Greasy parts lie on this piece while cleaner runs over them and drains into the tank below. It carries 10 kg, takes about 2.8 l/min and lifts out by hand without tools.

Datum: tank centre, z 0 at the top of the two ledges that it rests on; x right, y rear, in mm.

- Ledges: y 128 to 142 at front and rear, x -154 to 154.
- Tank walls: x ±197, y ±142, corners about R43.
- Spout: a 9 mm upright tube at x 99, y 90. It stays in place when the shelf comes out.
- Lid stay: along the left wall, out to x -182.
- Pump cord's gland: 19 across, upright at x 177, y 67, reaching down to z 4. The cord goes on down from it.

A part of 300 x 200 mm must lie flat in front of the spout. Always wet. 20,000 a year.

I press the shelf from 1.25 mm DC01 and powder coat it. It measures 360 x 280 mm, which leaves 2 mm to the front and rear walls. A 10 mm lip stands on the ledges and stiffens the edge.

Ten kilograms at mid-span give 100 x 280 / 4 = 7,000 N mm. The middle section has 297 mm of metal between notches and holes, so the mean surface stress is 90 N/mm², against a yield of at least 140. The peaks at the holes need a test.

A dish 2 mm deep gathers the fluid. Its 181 holes of 2.5 mm have 888 mm² of area, so 2.8 l/min passes at only 0.05 m/s.

The end notches are 15 mm deep, for fingers. The right one runs out at the rear and clears the gland by 2.5 mm. A slot 18 wide and 70 long, open at the rear, lets the shelf draw forward off the spout.

The model, in CadQuery:

```python
"""Shelf. Here z 0 is its flat top, 10 mm above the brief's z 0 on the ledges."""

import cadquery as cq
from math import cos, radians, sin, tan

SHELF_L = 360
SHELF_W = 280
SHELF_R = 44
SHELF_T, SHELF_LIP, SHELF_EDGE_R = 1.25, 10, 4
DISH_R, DISH_DEPTH, DISH_SLOPE = 92, 2, 12
DRAIN_D, DRAIN_PITCH, DRAIN_RINGS, DRAINS_A_RING = 2.5, 9.5, 8, 5  # each ring has so many holes more than the one inside it
NOTCH_W, NOTCH_DEPTH, NOTCH_R = 100, 15, 6  # the right notch runs out at the rear, to clear the pump's cord
SLOT_W = 18
SLOT_L = 70
SPOUT_X = 99


def lean(height, angle):
    return height * tan(radians(angle))


def shelf_form(depth):
    rim = DISH_R + lean(depth, DISH_SLOPE / 2)
    cone = cq.Solid.makeCone(
        rim - lean(DISH_DEPTH, 90 - DISH_SLOPE), rim, DISH_DEPTH, cq.Vector(0, 0, -depth - DISH_DEPTH)
    )
    dish = cq.Workplane(obj=cone).faces("<Z").edges().fillet(10 + depth)
    return (
        cq.Workplane("XY", origin=(0, 0, -depth))
        .rect(SHELF_L - 2 * depth, SHELF_W - 2 * depth)
        .extrude(-SHELF_LIP)
        .edges("|Z")
        .fillet(SHELF_R - depth)
        .faces(">Z")
        .edges()
        .fillet(SHELF_EDGE_R - depth)
        .cut(dish)
        .edges(cq.selectors.RadiusNthSelector(-1))  # the dish's rim
        .fillet(10 - depth)
    )


DRAINS = [(0, 0)] + [
    (ring * DRAIN_PITCH * cos(radians(angle)), ring * DRAIN_PITCH * sin(radians(angle)))
    for ring in range(1, DRAIN_RINGS + 1)
    for angle in [360 * i / (ring * DRAINS_A_RING) for i in range(ring * DRAINS_A_RING)]
]

cuts = cq.Workplane("XY")
inner, front = SHELF_L / 2 - NOTCH_DEPTH, NOTCH_DEPTH - NOTCH_W / 2
for side, rear in ((-1, -front), (1, SHELF_W)):  # finger notches, their ends at 45 degrees
    corners = [(inner, front), (inner + NOTCH_W, front - NOTCH_W), (inner + NOTCH_W, rear + NOTCH_W), (inner, rear)]
    cuts = cuts.polyline([(side * x, y) for x, y in corners]).close()
cuts = (
    cuts.moveTo(SPOUT_X, SHELF_W / 2)
    .rect(SLOT_W, 2 * SLOT_L)
    .extrude(2 * SHELF_LIP, both=True)
    .edges("|Z")
    .fillet(NOTCH_R)
)

drains = cq.Workplane("XY").pushPoints(DRAINS).circle(DRAIN_D / 2).extrude(-SHELF_LIP)

result = shelf_form(0).cut(shelf_form(SHELF_T)).cut(cuts).cut(drains)
```
